Design the piston for a double-acting air cylinder of 32 mm bore, working at 6 bar and at most 9, in both directions at about 300 mm/s.

It sits on the rod's spigot, 7.95 mm in diameter and 25 long, whose last 10 mm are threaded M8 for a nut 6.8 high. Take the rod's shoulder as datum: it is 11.2 mm across, with a root radius of up to 0.4. The nut is tightened to 10 N m. No air may pass between piston and rod, and the piston must not touch the barrel metal to metal. Use standard rings and guide band. The stroke leaves room for 17 mm of length at most. Quantity: 18,000 a year.

At 16 mm long the piston keeps within the stroke's limit and lets the nut reach its thread. It is turned from 6061-T6 bar, since every feature is round.

The body is 31.6 mm across, 0.2 clear of the barrel all round. A guide band 1.5 thick runs in a 5 mm groove with a 29 mm root and carries side load. Beside it a 26 mm root takes a 3.5 mm O-ring. The gap is 3 mm, so the ring is squeezed by 0.5.

An 8 x 1 O-ring seals the rod from a groove inside the bore. It starts 5 mm below the shoulder's seat, so the seat stays whole. A 0.4 mm chamfer clears the shoulder's root and leaves 38 mm² of flat. The nut's 10 N m is about 6 kN, or 160 MPa there, which this alloy bears.

CAD program (OpenSCAD, mm):

```openscad
// Short piston. The nut bears on z = 0; the rod's shoulder, the brief's datum, seats on the top face at z = 16.

$fn = 96;

BORE = 32;
ROD_THREAD = 8;
PISTON_D = 31.6;
PISTON_CHAMFER = 0.4;

PISTON_RING_D = 26;
PISTON_RING_WIDTH = 4.5;
PISTON_RING_LAND = 2.5;

WEAR_RING_D = 29;
WEAR_RING_WIDTH = 5;
WEAR_RING_AT = 2;

BORE_BREAK = 0.4;  // clears the radius at the root of the rod's shoulder

// for an 8 x 1 O-ring, inside the piston's bore and well under the shoulder's seat
INNER_RING_D = 9.6;
INNER_RING_WIDTH = 1.3;
INNER_RING_LAND = 5;

SHORT_PISTON = 16;

length = SHORT_PISTON;
eps = 0.01;


module ring_groove(d, outside, z, width) {
    rotate_extrude()
        translate([d / 2, z])
            square([(outside - d) / 2, width]);
}

module blank() {
    r = PISTON_D / 2;
    c = PISTON_CHAMFER;
    rotate_extrude()
        polygon([
            [0, 0], [r - c, 0], [r, c],
            [r, length - c], [r - c, length], [0, length]
        ]);
}

module rod_bore() {
    translate([0, 0, -eps])
        cylinder(d = ROD_THREAD, h = length + 2 * eps);
    translate([0, 0, length - BORE_BREAK])
        cylinder(r1 = ROD_THREAD / 2, r2 = ROD_THREAD / 2 + BORE_BREAK + eps, h = BORE_BREAK + eps);
}

module piston() {
    difference() {
        blank();
        ring_groove(WEAR_RING_D, BORE, WEAR_RING_AT, WEAR_RING_WIDTH);
        ring_groove(PISTON_RING_D, BORE, length - PISTON_RING_LAND - PISTON_RING_WIDTH, PISTON_RING_WIDTH);
        rod_bore();
        ring_groove(0, INNER_RING_D, length - INNER_RING_LAND - INNER_RING_WIDTH, INNER_RING_WIDTH);
    }
}

piston();
```
